- Lower half of the spring clamp that holds a magnifier lamp of about 0.5 kg to a table's edge. 50,000 a year.
- Datum: nose tip x = 0, outer face z = 0. The 4 mm pivot pin lies at x = 64, z = 20.
- The upper jaw's nose, 105 mm wide, meets this one at z = 6.5 when shut. Its handle is 60 mm wide and ends at x = 126. Its ears stand 55.3 mm apart inside, at the pin.
- A spring coil, 16 mm across and 48 long, sits on the pin. One 3 mm leg runs back 22 mm off the middle and presses near x = 100 with up to 80 N.
- A rubber pad, 26 x 76 x 6 mm, is centred at x = 27.5 and must stand 3 mm above the rim. It has two slots, 6 wide and 19 deep, from its rear edge, 26 mm off the middle.
- Lasting loads: 120 N from the pin on one side, 1.1 N m behind the pad.
- It also hangs on a 4 mm wall screw with an 8 mm head.

The load never goes away, so the shape has to keep stress in the plastic low. I mould the jaw in ABS V0 as a tray with a 2.5 mm floor and a 6.5 mm rim.

Two cheeks carry the pin inside the upper jaw's ears. They are 3.2 mm thick at the root and 2.8 at the pin, where 120 N / (4 x 2.8) gives about 11 MPa. Toward the nose they run out as low feet through the pad's slots, so the section behind the pad has no sudden step. Behind the pivot they thin to 2.2 mm. Narrow slots from below core out the place where the thick cheek meets the rim, against sink marks.

Four 1.6 mm ribs stiffen the middle. The outer ones and the cheeks leave a lane for the spring's leg. The pad's seat is at z = 3.5, which puts the rubber 3 mm above the rim. The 4.25 mm pin holes need side cores. A keyhole, 9 mm with a 4.5 mm slot, takes the wall screw.

The model, in FreeCAD:

```python
"""Lower jaw."""

import FreeCAD as App
import Part
from FreeCAD import Vector
from math import atan2, cos, hypot, pi, radians, sin, sqrt, tan

DRAFT, ROOT_R = 1, 0.8  # of the mouldings
JAW_L, NOSE_W, NOSE_R, NOSE_FLAT, WAIST_X, HANDLE_W = 126, 105, 12, 17, 50.5, 60
JAW_WALL, RIM_H, RIB_T = 2.5, 6.5, 1.6
PIVOT_X, PIVOT_H = 64, 20
CHEEK_R, CHEEK_T, CHEEK_FROM, CHEEK_TO = 7, 2.2, 18, 100
KNEE_AT, KNEE_R, FOOT_T, FOOT_TO = (45.5, 8.7), 15, 3.2, 70  # each cheek is stouter from behind the pivot to its low foot in the pad's seat
CHEEK_Y, FOOT_Y = [HANDLE_W / 2 - JAW_WALL - thick / 2 + 0.1 for thick in (CHEEK_T, FOOT_T)]
CORING_X, CORING_Y, CORING_L, CORING_W = 61, 27, 17, 1.4  # from below, where the stout cheek meets the rim
RIBS_Y, CROSS_RIB_X, RIB_H = (11.5, 19), 108, 9
KEYHOLE_X, KEYHOLE_D, KEYHOLE_SLOT, STUD_X = 98, 9, 4.5, 116
PAD_X = 27.5
PAD_L = 26
PAD_W = 76
PAD_R = 3
PAD_SEAT = 3.5
NOSE_RIB_X, NOSE_RIB_W = 42, 64
PIN_D = 4


def drafted_block(x, length, width, height, draft):
    """A block on the floor of the tray, centred on (x, 0) and drafted on all four sides."""
    sections = []
    for h in (0, height):
        dx = length / 2 - h * tan(radians(draft))
        dy = width / 2 - h * tan(radians(draft))
        corners = [(-dx, -dy), (dx, -dy), (dx, dy), (-dx, dy), (-dx, -dy)]
        sections.append(Part.makePolygon([Vector(x + cx, cy, JAW_WALL + h) for cx, cy in corners]))
    return Part.makeLoft(sections, True, True)


def prism(points, half):
    """An outline in x and z, extruded to both sides of the middle."""
    outline = Part.makePolygon([Vector(x, -half, z) for x, z in points + points[:1]])
    return Part.Face(outline).extrude(Vector(0, 2 * half, 0))


def slot(x, y, length, width, z=0):
    """The outline of a slot along x."""
    r, half = width / 2, (length - width) / 2
    a, b = Vector(x - half, y - r, z), Vector(x + half, y - r, z)
    c, d = Vector(x + half, y + r, z), Vector(x - half, y + r, z)
    return Part.Wire([
        Part.LineSegment(a, b).toShape(),
        Part.Arc(b, Vector(x + half + r, y, z), c).toShape(),
        Part.LineSegment(c, d).toShape(),
        Part.Arc(d, Vector(x - half - r, y, z), a).toShape(),
    ])


def blade(outline, y, thick):
    """A rib or cheek: an outline in x and z, drafted on both faces from the floor of the tray."""
    block = drafted_block(0, 4 * JAW_L, thick, 2 * PIVOT_H, DRAFT * 0.6)
    return block.common(outline).translated(Vector(0, y, 0))


def jaw_plan(inset=0, z=RIM_H):
    """The jaw's outline, by default at the height of the rim."""
    nose, handle = NOSE_W / 2, HANDLE_W / 2
    run, drop = WAIST_X - NOSE_FLAT, nose - handle
    flank_r = hypot(run, drop) / 2 / sin(atan2(drop, run))
    flank_y = nose - flank_r
    # the waist is rounded where the flank meets the handle
    waist_r = 2.5
    waist_y = handle + waist_r
    waist_x = NOSE_FLAT + sqrt((flank_r + waist_r) ** 2 - (waist_y - flank_y) ** 2)
    turn = atan2(waist_y - flank_y, waist_x - NOSE_FLAT)
    # centre, radius, start and end angle
    arcs = [
        (JAW_L - handle, 0, handle - inset, -pi / 2, pi / 2),
        (waist_x, waist_y, waist_r + inset, -pi / 2, turn - pi),
        (NOSE_FLAT, flank_y, flank_r - inset, turn, pi / 2),
        (NOSE_R, nose - NOSE_R, NOSE_R - inset, pi / 2, pi),
        (NOSE_R, NOSE_R - nose, NOSE_R - inset, pi, 3 * pi / 2),
        (NOSE_FLAT, -flank_y, flank_r - inset, -pi / 2, -turn),
        (waist_x, -waist_y, waist_r + inset, pi - turn, pi / 2),
    ]
    points = [
        [Vector(x + r * cos(t), y + r * sin(t), z) for t in (start, (start + end) / 2, end)]
        for x, y, r, start, end in arcs
    ]
    edges = []
    for arc, following in zip(points, points[1:] + points[:1]):
        edges.append(Part.Arc(*arc).toShape())
        if arc[2].distanceToPoint(following[0]) > 1e-5:
            edges.append(Part.LineSegment(arc[2], following[0]).toShape())
    return Part.Wire(edges)


def jaw_block(inset, depth, radius):
    """The jaw's outline taken down from the rim with draft, and rounded at the bottom."""
    bottom = RIM_H - depth
    block = Part.makeLoft(
        [jaw_plan(inset + depth * tan(radians(2 * DRAFT)), bottom), jaw_plan(inset)], True, True
    )
    edges = [e for e in block.Edges if all(abs(v.Z - bottom) < 1e-4 for v in e.Vertexes)]
    return block.makeFillet(radius, edges)


def jaw_tray():
    """The rimmed plate that both jaws share, open upward, with the pad's seat and the rib behind it."""
    pocket = jaw_block(JAW_WALL, RIM_H - JAW_WALL, ROOT_R)
    seat = Part.makeBox(
        PAD_L, PAD_W, PAD_SEAT - JAW_WALL, Vector(PAD_X - PAD_L / 2, -PAD_W / 2, JAW_WALL)
    )
    seat = seat.makeFillet(
        PAD_R, [e for e in seat.Edges if abs(e.Vertexes[0].Z - e.Vertexes[1].Z) > 0.5]
    )
    nose_rib = drafted_block(NOSE_RIB_X, RIB_T, NOSE_RIB_W, 3, DRAFT)
    return jaw_block(0, RIM_H, 2).cut(pocket).fuse(seat).fuse(nose_rib)


cheek = prism([
    (CHEEK_FROM, JAW_WALL),
    (CHEEK_TO, JAW_WALL),
    (CHEEK_TO - 1, RIM_H - 0.5),
    (PIVOT_X, PIVOT_H + CHEEK_R * 1.25),
    KNEE_AT,
], FOOT_T)
for x, radius in ((PIVOT_X, CHEEK_R), (KNEE_AT[0], KNEE_R)):
    cheek = cheek.makeFillet(
        radius, [e for e in cheek.Edges if all(abs(v.X - x) < 1e-4 for v in e.Vertexes)]
    )
foot = prism([
    (CHEEK_FROM, JAW_WALL),
    (FOOT_TO, JAW_WALL),
    (FOOT_TO - 1, 2 * PIVOT_H),
    (CHEEK_FROM, 2 * PIVOT_H),
], FOOT_T).common(cheek)
rib = prism([
    (NOSE_RIB_X, JAW_WALL),
    (CROSS_RIB_X, JAW_WALL),
    (CROSS_RIB_X, RIM_H),
    (PIVOT_X + 20, RIB_H),
    (WAIST_X, RIB_H),
    (NOSE_RIB_X, JAW_WALL + 2.5),
], RIB_T)

# the pad's seat runs on into the rib behind it
jaw = jaw_tray().fuse(
    Part.makeBox(
        NOSE_RIB_X - PAD_X, NOSE_RIB_W, PAD_SEAT - JAW_WALL, Vector(PAD_X, -NOSE_RIB_W / 2, JAW_WALL)
    )
).removeSplitter()
for side in (-1, 1):
    jaw = jaw.fuse(blade(cheek, side * CHEEK_Y, CHEEK_T)).removeSplitter()
    jaw = jaw.fuse(blade(foot, side * FOOT_Y, FOOT_T)).removeSplitter()
    for y in RIBS_Y:
        jaw = jaw.fuse(blade(rib, side * y, RIB_T)).removeSplitter()

cross_rib = drafted_block(CROSS_RIB_X, RIB_T, HANDLE_W - 3 * JAW_WALL, 3, DRAFT)
coring_h = RIM_H - JAW_WALL
narrowing = 2 * coring_h * tan(radians(DRAFT))
corings = [
    Part.makeLoft([
        slot(CORING_X, side * CORING_Y, CORING_L, CORING_W),
        slot(CORING_X, side * CORING_Y, CORING_L - narrowing, CORING_W - narrowing, coring_h),
    ], True, True)
    for side in (-1, 1)
]
stud = Part.makeCone(3 / 2 + 2 * tan(radians(DRAFT)), 3 / 2, 2, Vector(STUD_X, 0, JAW_WALL))
# keyhole for a wall screw
keyhole = Part.makeCylinder(KEYHOLE_D / 2, JAW_WALL, Vector(KEYHOLE_X, 0, 0)).fuse(
    Part.Face(slot(KEYHOLE_X + 2.5, 0, 5 + KEYHOLE_SLOT, KEYHOLE_SLOT)).extrude(Vector(0, 0, JAW_WALL))
)
pin_hole = Part.makeCylinder(
    PIN_D / 2 + 0.125, HANDLE_W, Vector(PIVOT_X, -HANDLE_W / 2, PIVOT_H), Vector(0, 1, 0)
)

jaw = jaw.fuse(cross_rib)
for coring in corings:
    jaw = jaw.cut(coring)
result = jaw.fuse(stud).cut(keyhole).cut(pin_hole).removeSplitter()
Part.show(result)
```
